Needed: the large gear that turns a propeller shaft in a small quadcopter, 400,000 a year. It sits at the shaft's lower end inside a pod with vents in its floor and roof. Datum: that end, counting upward.

- Shaft: knurled to 1.7 mm over 2.7 mm.
- A thrust washer of 4.5 mm outside diameter rests on the gear at 2.7 mm. The propeller's lift, up to 0.5 N, pulls the shaft up and presses gear and washer together.
- Pinion: PA6, 12 teeth, module 0.3, 20°, profile shift +0.3, with full teeth from -0.2 to 2.7 mm. The axes are 13.65 mm apart.
- Ratio: 6.58 to 1.
- Torque 7 mN·m at 5,150 rpm.
- The pod's floor is 1.15 mm below the datum; its wall is 13.4 mm from the axis. Cooling air should pass through the gear.
- Low mass matters; no added lubricant.

Twelve teeth and 6.58:1 call for 79. A profile shift of -0.3 balances the pinion's and keeps the centres at 0.15 x 91 = 13.65 mm. The gear is then 24.1 mm across and clears the pod's wall by more than 1 mm.

At the pitch radius of 11.85 mm the tooth force is 7/11.85 = 0.6 N. Acetal carries that easily, wears well against nylon, and takes up little water, so the large diameter stays true in damp air. It is injection moulded.

With so little force, a solid disc would be wasted mass. The toothed rim is 2 mm wide, and six spokes of 1.3 x 1.3 mm join it to a 4.2 mm hub. The openings also let the motor's air through.

The hub is longer than the rim, 3.5 mm, for a firm hold on the shaft, because this press fit carries the lift. Its bore is 1.61 mm on the 1.7 mm knurl. A 0.8 mm floor stops the press, so the hub's top meets the washer's height every time.

The model, in CadQuery:

```python
"""Spur gear. The shaft's lower end, the brief's datum, lies at z = 11.6; z counts upward."""

from math import acos, cos, degrees, pi, radians, sin, tan
import cadquery as cq

MODULE = 0.3
GEAR_TEETH = 79
SHIFT = 0.3
DEDENDUM = 1.4
BACKLASH = 0.1
BORE_FLOOR = 0.8  # the gear is pressed on until the shaft's end meets it
GEAR_Z, GEAR_W, GEAR_RIM_R, GEAR_SPOKES, GEAR_SPOKE = 11.5, 2, 10.5, 6, 1.3
GEAR_HUB_D, GEAR_HUB_Z = 4.2, (10.8, 14.3)
GRIP = 0.09  # interference of the knurled shaft in the bore, on the diameter
KNURL_D = 1.7
SHAFT_FOOT = GEAR_HUB_Z[0] + BORE_FLOOR


def polar(r, angle):
    return r * cos(radians(angle)), r * sin(radians(angle))


def teeth(plane, count, shift, addendum=1.0):
    """The outline of a 20 degree involute gear, with a tooth on +x and its root outside the base circle."""
    pressure = radians(20)
    pitch = MODULE * count / 2
    base, tip, root = pitch * cos(pressure), pitch + MODULE * (addendum + shift), pitch - MODULE * (DEDENDUM - shift)
    involute = lambda a: tan(a) - a
    half = (MODULE * (pi / 2 + 2 * shift * tan(pressure)) - BACKLASH / 2) / (2 * pitch) + involute(pressure)
    flank = lambda r: degrees(half - involute(acos(base / r)))
    middle = (root + tip) / 2
    outline = plane.moveTo(*polar(root, -flank(root)))
    for k in range(count):
        at = 360 * k / count
        if k:
            outline = outline.lineTo(*polar(root, at - flank(root)))
        outline = (
            outline.threePointArc(polar(middle, at - flank(middle)), polar(tip, at - flank(tip)))
            .lineTo(*polar(tip, at + flank(tip)))
            .threePointArc(polar(middle, at + flank(middle)), polar(root, at + flank(root)))
        )
    return outline.close()


gear_plane = cq.Workplane("XY", origin=(0, 0, GEAR_Z))
rim = teeth(gear_plane, GEAR_TEETH, -SHIFT).extrude(GEAR_W)
rim = rim.cut(gear_plane.circle(GEAR_RIM_R).extrude(GEAR_W))

# the spokes run from inside the hub into the rim
spoke_start, spoke_end = GEAR_HUB_D / 2 - 0.5, GEAR_RIM_R + 0.2
spokes = (
    gear_plane.polarArray((spoke_start + spoke_end) / 2, 0, 360, GEAR_SPOKES)
    .rect(spoke_end - spoke_start, GEAR_SPOKE)
    .extrude(GEAR_SPOKE)
)

hub = (
    cq.Workplane("XY", origin=(0, 0, GEAR_HUB_Z[0]))
    .circle(GEAR_HUB_D / 2)
    .extrude(GEAR_HUB_Z[1] - GEAR_HUB_Z[0])
)

r = (KNURL_D - GRIP) / 2
bore = (
    cq.Workplane("XZ")
    .polyline([
        (0, SHAFT_FOOT),
        (r, SHAFT_FOOT),
        (r, GEAR_HUB_Z[1] - 0.3),
        (r + 0.1, GEAR_HUB_Z[1]),
        (0, GEAR_HUB_Z[1]),
    ])
    .close()
    .revolve(360, (0, 0, 0), (0, 1, 0))
)

result = hub.union(spokes).union(rim).cut(bore)
```
